- One pulley for four shafts in a robot's elbow, forearm and wrist: two motor shafts, a reducer's input and a cross shaft.
- All four shafts are 8 mm across with a key 2 mm wide. The least favourable key stands 0.8 mm above the shaft and bears over 4 mm of length.
- Belts: HTD profile, 3 mm pitch, 6 mm wide; the ratios call for 20 teeth.
- From one end of the pulley, the belt's middle must lie at 5.5 mm. The shafts leave about 9 mm of length. On the cross shaft that same end stands against a ball bearing 698, and may touch only its inner ring, 11.5 mm across.
- It is fitted either way round. A slack belt has to slide on from one side, yet must not wander off in use when two such pulleys face each other.
- Peak torque 0.76 Nm, up to 6,600 rpm, closed housing.
- 6,000 a year, four in each robot.

Six thousand identical small toothed parts a year is a good case for sintering. Teeth, flange and keyway come out of the press; the bore is then sized and one hole tapped.

The pulley is 9 mm long: a 0.5 mm hub, a 1.5 mm flange and 7 mm of teeth for the 6 mm belt, so the belt's middle falls at 5.5 mm. The single flange is 21.5 mm across, against 18.3 mm over the teeth. The open end lets a slack belt slide on, and a partner turned the other way holds the belt's second edge.

The hub is 11 mm across, so on the cross shaft it touches only the bearing's inner ring. At 13.5 mm it would reach 1 mm a side past that ring, and could rub on the parts that stand still; the flange clears them by the hub's 0.5 mm. At the keyway's corners 0.4 mm of the hub remains, which is enough, as none of the keys reaches into it.

At 0.76 Nm the key sees 190 N; on 4 by 0.8 mm that is 59 MPa. Between the keyway and the tooth roots 2.9 mm of metal remains. An M3 x 3 set screw, square to the key, stops the pulley from creeping and ends below the roots, out of the belt's way.

The model, in CadQuery:

```python
"""Wrist pulley."""

import math
import cadquery as cq


def polar(radius, angle, at=(0, 0)):
    return at[0] + radius * math.cos(math.radians(angle)), at[1] + radius * math.sin(math.radians(angle))


teeth, pitch = 20, 3
bore = 8
width = 7
rim = 21.5  # diameter of its one flange; a belt's two pulleys have theirs on opposite sides
hub, hub_length = 11, 0.5  # the hub stays within the inner ring of a bearing 698
set_screw = 3
key_width, key_depth = 2, 1  # width of the key, depth in the hub

HTD_FLARE = 7
PULLEY_RIM = 1.5
line, root, depth, tip = 0.38, 0.91, 1.28, 0.3

pitch_radius = teeth * pitch / math.tau
radius = round(pitch_radius - line, 2)
start = hub_length + PULLEY_RIM
middle = start + width / 2
length = start + width


def tooth_outline():
    """HTD teeth: round-bottomed grooves whose flanks flare into rounded tips."""
    bottom, flank = radius - depth + root, 90 + HTD_FLARE
    nose = math.degrees(math.asin((root + tip - bottom * math.sin(math.radians(HTD_FLARE))) / (radius - tip))) + HTD_FLARE
    step = 360 / teeth

    def side(turn, hand):
        centre, corner = polar(bottom, turn), polar(radius - tip, turn + hand * nose)
        return [
            polar(root, turn + hand * flank, centre),
            polar(tip, turn + hand * (flank - 180), corner),
            polar(tip, turn + hand * (flank - 180 + nose) / 2, corner),
            polar(radius, turn + hand * nose),
        ]

    outline = cq.Workplane("XY", origin=(0, 0, start)).moveTo(*polar(radius, -nose))
    for k in range(teeth):
        turn = k * step
        left, right = side(turn, 1), side(turn, -1)
        outline = (
            outline.threePointArc(right[2], right[1])
            .lineTo(*right[0])
            .threePointArc(polar(radius - depth, turn), left[0])
            .lineTo(*left[1])
            .threePointArc(left[2], left[3])
            .threePointArc(polar(radius, turn + step / 2), polar(radius, turn + step - nose))
        )
    return outline.close()


wheel = tooth_outline().extrude(width)
wheel = wheel.union(cq.Workplane("XY", origin=(0, 0, hub_length)).circle(rim / 2).extrude(PULLEY_RIM))
wheel = wheel.union(cq.Workplane("XY").circle(hub / 2).extrude(start))
wheel = wheel.cut(cq.Workplane("XY").circle(bore / 2).extrude(length))

keyway = (
    cq.Workplane("XY", origin=(bore / 2 - 1, 0, 0))
    .box(1 + key_depth, key_width, length, centered=(False, True, False))
)
wheel = wheel.cut(keyway)

# The key carries the torque; a set screw square to it, sunk below the teeth, holds the pulley on its shaft.
set_screw_hole = (
    cq.Workplane("XZ", origin=(0, radius, middle))
    .circle(set_screw / 2)
    .extrude(radius - bore / 2 + 0.5)
)
result = wheel.cut(set_screw_hole)
```
